Design the jet of an air ejector. It gets clean air at 5 to 7 bar and may pass 35 l/min of free air at 5 bar.

Take zero at the end face of the diffuser, on which the part seats. On the diffuser's side there is a 5.00 mm socket, 10 mm deep, with a 1.7 mm mixing throat beyond. Suction air enters that socket through a 3 mm cross hole centred 8 mm in. The two are joined permanently.

On the other side the body's bore is 10 mm wide up to +6.8 mm and flares to 10.9 mm at +8 mm. There it meets the floor of a G1/4 port, drilled 11.8 mm, with full thread from +10.1 mm to the port's face at +27.5 mm. The outer 9 mm of the port belong to the hose fitting.

Supply air must not leak past into the vacuum. The joined pair must go in and come out through this port. Yearly need: 300.

The air limit sets the throat. At 5 bar, 0.7 mm passes about 0.45 l/s, or 27 l/min. The throat flares to 1.1 mm at 60 degrees, a spot drill's angle. A slimmer flare would guide the jet better but needs a special cutter.

The part is turned in C360 brass, which drills cleanly at this size. A 2.5 mm feed bore comes from the air side, so the fine hole is only about 2 mm long.

The 5.03 mm spigot presses into the socket. Its last 4.5 mm taper to a 2 mm tip, which leaves the cross hole room to feed air round the jet.

A 9.94 mm land with an O-ring groove seals the 10 mm bore. Behind it an 11.4 mm shoulder stops on the port's floor at +8 mm. The G1/4 head screws the ejector home and draws it out again, by a broached 4 mm hexagon. It ends at +18.5 mm, clear of the fitting.

The model, in CadQuery:

```python
"""Nozzle. z = 0 is the shoulder that is pressed home on the diffuser. Its G1/4 head screws the ejector down on the air port's floor, and draws it out."""

import math
import cadquery as cq

LEAD_IN = 0.5
G14 = (13.16, 1.337, 11.8, 13.5)  # ISO 228 G1/4, and ISO 7 Rp1/4 for R1/4 taper threads
BODY_L = 78
AIR_FREE = 9
AIR_DRILLED = 19.5
BORE_D = 10
GROOVE_W = 2.2
EJECTOR_Y, EJECTOR_PLAY, EJECTOR_GROOVE_DEPTH = -18.5, 0.06, 1.2
DIFFUSER_L = 30
SOCKET_D = 5
JET_D, JET_MOUTH_D, JET_ANGLE, JET_L = 0.7, 1.1, 60, 3  # a Laval nozzle, flared at a spot drill's angle in place of 12 degrees
NOZZLE_TIP_D, NOZZLE_CONE, NOZZLE_SPIGOT, NOZZLE_PRESS, NOZZLE_BORE, NOZZLE_GROOVE = 2, 4.5, 10, 0.03, 2.5, 2.5
NOZZLE_FLANGE_D, NOZZLE_THREAD, NOZZLE_KEY, NOZZLE_KEY_DEPTH, NOZZLE_PILOT = 11.4, 6.4, 4, 4, 6


def slope(degrees):
    return math.tan(math.radians(degrees))


NOZZLE_LAND = BODY_L / 2 - AIR_DRILLED - EJECTOR_Y - DIFFUSER_L
NOZZLE_L = NOZZLE_LAND + AIR_DRILLED - AIR_FREE
JET_CONE = (JET_MOUTH_D - JET_D) / 2 / slope(JET_ANGLE / 2)


def turned(points):
    """A turned shape, from its (radius, height) corners."""
    return cq.Workplane("XZ").polyline(points).close().revolve(360, (0, 0), (0, 1))


def drilled_hole(d, depth, angle=118):
    """A drilled hole with its point, from z = 0 downward."""
    return turned([(0, 0), (d / 2, 0), (d / 2, -depth), (0, -depth - d / 2 / slope(angle / 2))])


def ring_groove(bore, z):
    """The corners of an O-ring groove that seals in this bore, from z upward."""
    r, floor = (bore - EJECTOR_PLAY) / 2, bore / 2 - EJECTOR_GROOVE_DEPTH
    return [(r, z), (floor, z), (floor, z + GROOVE_W), (r, z + GROOVE_W)]


def hex_socket(af, top, depth):
    return cq.Workplane("XY", origin=(0, 0, top - depth)).polygon(6, af / math.cos(math.pi / 6)).extrude(depth)


r, spigot, flange, tip = (BORE_D - EJECTOR_PLAY) / 2, (SOCKET_D + NOZZLE_PRESS) / 2, NOZZLE_FLANGE_D / 2, -NOZZLE_SPIGOT
crest, foot = G14[0] / 2, NOZZLE_L - NOZZLE_THREAD
body = turned([(0, tip), (NOZZLE_TIP_D / 2, tip), (spigot, tip + NOZZLE_CONE), (spigot, 0), (r - LEAD_IN, 0), (r, LEAD_IN),
               *ring_groove(BORE_D, NOZZLE_GROOVE), (r, NOZZLE_LAND), (flange, NOZZLE_LAND), (flange, foot), (crest - LEAD_IN, foot),
               (crest, foot + LEAD_IN), (crest, NOZZLE_L - LEAD_IN), (crest - LEAD_IN, NOZZLE_L), (0, NOZZLE_L)])
jet = turned([(0, tip), (JET_MOUTH_D / 2, tip), (JET_D / 2, tip + JET_CONE), (JET_D / 2, tip + JET_L), (0, tip + JET_L)])

result = (
    body
    .cut(drilled_hole(NOZZLE_BORE, NOZZLE_L + NOZZLE_SPIGOT - JET_L).translate((0, 0, NOZZLE_L)))
    .cut(jet)
    .cut(drilled_hole(NOZZLE_KEY + 0.1, NOZZLE_PILOT).translate((0, 0, NOZZLE_L)))
    .cut(hex_socket(NOZZLE_KEY, NOZZLE_L, NOZZLE_KEY_DEPTH))
)
```
